A small linear actuator needs its underside closed and its guide tube locked lengthwise against 200 N. Measured from the housing's rear face and the drive axis, the joint plane lies 6.5 mm below the axis on a body 58.5 long and 18 wide; the housing has 1.4 mm pilot holes at x = 3 and 43.9, 5 mm each side of centre, a groove 0.8 mm wide and 1.1 mm deep along its side and rear walls, and a collar from x = 46.5 with an 8 mm wide slot that ends against a solid ring at 54.5. The tube's rear end butts on the housing at x = 46.5, and its flat underside, 5.9 mm below the axis, has two 2.5 mm holes at x = 49.5, 1.8 mm each side; an 11 mm bearing at 36.7 to 41.7 and a board on the joint plane must stay seated, and a 3.5 x 4.5 mm lead socket centred at x = 3.85 must stay reachable. Dust must stay out, and 20,000 are needed yearly.

Two 2.4 mm pegs enter the tube's holes. In shear, 200 N over their 9 mm² is 22 MPa. Pegs alone would bend the thin floor, so each has a rib running forward to x = 54.5, where it bears on the housing's solid ring. They sit on a tongue that fills the collar's slot.

PA6-GF30, injection moulded, gives pegs, ribs and shell in one piece. Two curved pads reach up to the bearing, and pairs of small ribs back the board's edges. Four sunk holes take screws into the pilots.

Against dust, a lip 0.7 mm thick and 1 mm high laps into the housing along the sides and rear. A well surrounds the socket, with a 3.9 x 4.9 mm window that leaves 0.2 mm all round.

The model, in CadQuery:

```python
"""Cover."""

import math
import cadquery as cq

EDGE_R = 1
LEAD_IN, SMALL_LEAD_IN = 0.3, 0.15  # chamfers on fits
DRAFT = 0.5  # on the moulded walls
SLOPE = math.tan(math.radians(DRAFT))
BODY_L, BODY_W, BODY_H = 58.5, 18, 23
BEVEL_W, BEVEL_H = 2, 5
SPREAD = SLOPE * BEVEL_H  # what the draft adds between the seam and the underside
UNDERSIDE_Z = -BODY_H / 2
SEAM_Z = BEVEL_H - BODY_H / 2  # a seam lets the drive in: it runs along the lower bevels and crosses them behind the collar
WALL = 1.5
RIB = 1
SADDLE_W = 1.2
SADDLE_Y = 4.1
RING_X, SLOT_W, SLOT_R = 54.5, 8, 1.5  # the collar round the tube is a closed ring at the front; behind it a tongue of the cover fills a slot
REVEAL = 0.05  # a step at the seam hides the moulds' mismatch
FLOOR_Z = BODY_H / 2 - WALL
LIP_T, LIP_H, LIP_PLAY = 0.7, 1, 0.05  # lapped joint
FLOAT = 0.1
SCREW_XS, SCREW_Y, SCREW_Z = (3, 43.9), 5, -8.2
SCREW_PLACES = [(x, y) for x in SCREW_XS for y in (-SCREW_Y, SCREW_Y)]
COUNTERBORE_D, CLEARANCE_D, COVER_BOSS_D = 3.2, 1.8, 5
TUBE = 12
TUBE_SEAT = 12
TUBE_X = BODY_L - TUBE_SEAT
TUBE_HOLE_Y = 1.8
PEG_D = 2.4
PEG_H = 0.9
PEG_X = TUBE_X + 3
BEARING_X = 36.7
BEARING_D = 11
BEARING_W = 5
LEDGE = 0.8
MOTOR_X = 26.3
GEARBOX_L = 9
GEARBOX_END_X = MOTOR_X + GEARBOX_L
CRADLE_X = 10.5
BOARD_W = 14
BOARD_REST_XS = (CRADLE_X, 21.5, GEARBOX_END_X - RIB)
SOCKET_X = 3.4
SOCKET_L = 3.5
SOCKET_W = 4.5
SOCKET_OFFSET = 0.45
SOCKET_PLAY = 0.2
FILM_SOCKET_X = 42.8


def cover_section(wall=0):
    """The cover's section, or that of the room inside a wall."""
    side, depth = BODY_W / 2 - max(wall, REVEAL), BEVEL_H - wall
    low_side = side - depth * BEVEL_W / BEVEL_H
    return (
        cq.Workplane("YZ")
        .polyline([(-low_side, SEAM_Z - depth), (low_side, SEAM_Z - depth), (side, SEAM_Z), (-side, SEAM_Z)])
        .close()
    )


def slab(x1, x2, top=SEAM_Z):
    """A slab across the body, from x1 to x2 at the underside, whose drafted ends lean apart upwards."""
    spread = SLOPE * (top - UNDERSIDE_Z)
    return (
        cq.Workplane("XZ")
        .polyline([(x1, UNDERSIDE_Z), (x2, UNDERSIDE_Z), (x2 + spread, top), (x1 - spread, top)])
        .close()
        .extrude(BODY_W, both=True)
    )


def plan(z, x, length, width, ys=(0,)):
    """Rectangles that start at x, on a level plane."""
    return cq.Workplane(origin=(0, 0, z)).pushPoints([(x + length / 2, y) for y in ys]).rect(length, width)


def post(x, length, width, radius=0, ys=(0,)):
    """Blocks sized at the seam, which widen down to the underside."""
    outline = cq.Sketch().rect(length + 2 * SPREAD, width + 2 * SPREAD)
    if radius:
        outline = outline.vertices().fillet(radius + SPREAD)
    return (
        cq.Workplane(origin=(0, 0, UNDERSIDE_Z))
        .pushPoints([(x + length / 2, y) for y in ys])
        .placeSketch(outline)
        .extrude(BEVEL_H, taper=DRAFT)
    )


def copies(shape, places, z):
    """A shape at each of the places on a level plane."""
    return cq.Workplane(origin=(0, 0, z)).pushPoints(places).eachpoint(lambda place: shape.moved(place), True)


def collar_slot():
    """The slot that cores out the collar behind its ring."""
    x = TUBE_X - SLOPE * (BODY_H + TUBE) / 2
    end_x = RING_X - LIP_PLAY
    outline = cq.Sketch().rect(end_x - x, SLOT_W - 2 * LIP_PLAY).vertices(">X").fillet(SLOT_R - LIP_PLAY)
    return (
        cq.Workplane(origin=((x + end_x) / 2, 0, UNDERSIDE_Z))
        .placeSketch(outline)
        .extrude(BODY_H, taper=DRAFT)
    )


def collar():
    """The room that the housing's collar takes out of the cover."""
    x = TUBE_X + FLOAT - LIP_PLAY
    return slab(x, x + 2 * TUBE_SEAT, SEAM_Z + 2 * LIP_H).cut(collar_slot())


def lip():
    """The lapped joint along both sides and the rear."""
    length, width = TUBE_X - RIB, BODY_W - 2 * WALL
    return (
        plan(SEAM_Z, WALL - LIP_T, length - WALL + LIP_T, width + 2 * LIP_T)
        .extrude(LIP_H)
        .edges("|Z and <X")
        .fillet(LIP_T)
        .cut(plan(SEAM_Z, WALL, length, width).extrude(LIP_H))
        .faces(">Z")
        .edges()
        .filter(lambda e: e.Length() > BEVEL_H)
        .chamfer(SMALL_LEAD_IN)
    )


def underside():
    """The body's shape below the seam."""
    return (
        cover_section()
        .extrude(BODY_L)
        .intersect(slab(REVEAL + SPREAD, BODY_L - REVEAL - SPREAD))
        .edges("not >Z")
        .fillet(EDGE_R)
    )


window_l, window_w = SOCKET_L + 2 * SOCKET_PLAY, SOCKET_W + 2 * SOCKET_PLAY
window_x = SOCKET_X + SOCKET_OFFSET - window_l / 2
room = (
    cover_section(WALL)
    .extrude(BODY_L)
    .edges("|X and <Z")
    .fillet(WALL / 2)
    .intersect(slab(WALL + SPREAD, BODY_L - WALL - SPREAD))
)
# Screw bosses, a well that closes on the board all round the socket, and ribs that hold the board against the housing
boss = cq.Solid.makeCone(COVER_BOSS_D / 2 + SPREAD, COVER_BOSS_D / 2, BEVEL_H)
room = room.cut(copies(boss, SCREW_PLACES, UNDERSIDE_Z))
room = room.cut(post(0, window_x + window_l + RIB, window_w + 2 * RIB, EDGE_R))
for x in BOARD_REST_XS:
    room = room.cut(post(x - RIB / 2, RIB, 2 * RIB, ys=(-BOARD_W / 2, BOARD_W / 2)))

saddle = (
    plan(-FLOOR_Z, BEARING_X + LEDGE + LEAD_IN, BEARING_W - 2 * (LEDGE + LEAD_IN), SADDLE_W, ys=(-SADDLE_Y, SADDLE_Y))
    .extrude(FLOOR_Z, taper=DRAFT)
    .cut(cq.Workplane("YZ").circle(BEARING_D / 2).extrude(BODY_L))
)

# Lip and the bearing's saddle
cover = underside().cut(room).union(lip()).union(saddle)

# A rib backs the board's front end. Two pegs hold the tube lengthwise, and each bears on the collar's ring through a rib of its own
cover = cover.union(
    plan(-FLOOR_Z, FILM_SOCKET_X, PEG_X - FILM_SOCKET_X, WALL).extrude(FLOOR_Z + SEAM_Z, taper=DRAFT)
)
cover = cover.union(
    plan(-FLOOR_Z, PEG_X, RING_X - PEG_X, WALL, ys=(-TUBE_HOLE_Y, TUBE_HOLE_Y))
    .extrude(FLOOR_Z - TUBE / 2 - FLOAT, taper=DRAFT)
)
peg = (
    cq.Workplane(obj=cq.Solid.makeCone(PEG_D / 2 + SPREAD, PEG_D / 2, FLOOR_Z - TUBE / 2 + PEG_H))
    .faces(">Z")
    .edges()
    .chamfer(SMALL_LEAD_IN)
    .val()
)
cover = cover.union(copies(peg, [(PEG_X, -TUBE_HOLE_Y), (PEG_X, TUBE_HOLE_Y)], -FLOOR_Z))
cover = cover.cut(collar())

# Sunk screw holes and the socket's window
counterbore = cq.Solid.makeCone(COUNTERBORE_D / 2 + SPREAD, COUNTERBORE_D / 2, BEVEL_H)
cover = cover.cut(copies(counterbore, SCREW_PLACES, SCREW_Z - BEVEL_H))
cover = cover.cut(
    cq.Workplane(origin=(0, 0, SCREW_Z)).pushPoints(SCREW_PLACES).circle(CLEARANCE_D / 2).extrude(BEVEL_H)
)
cover = cover.cut(post(window_x, window_l, window_w, LEAD_IN))

result = cover
```
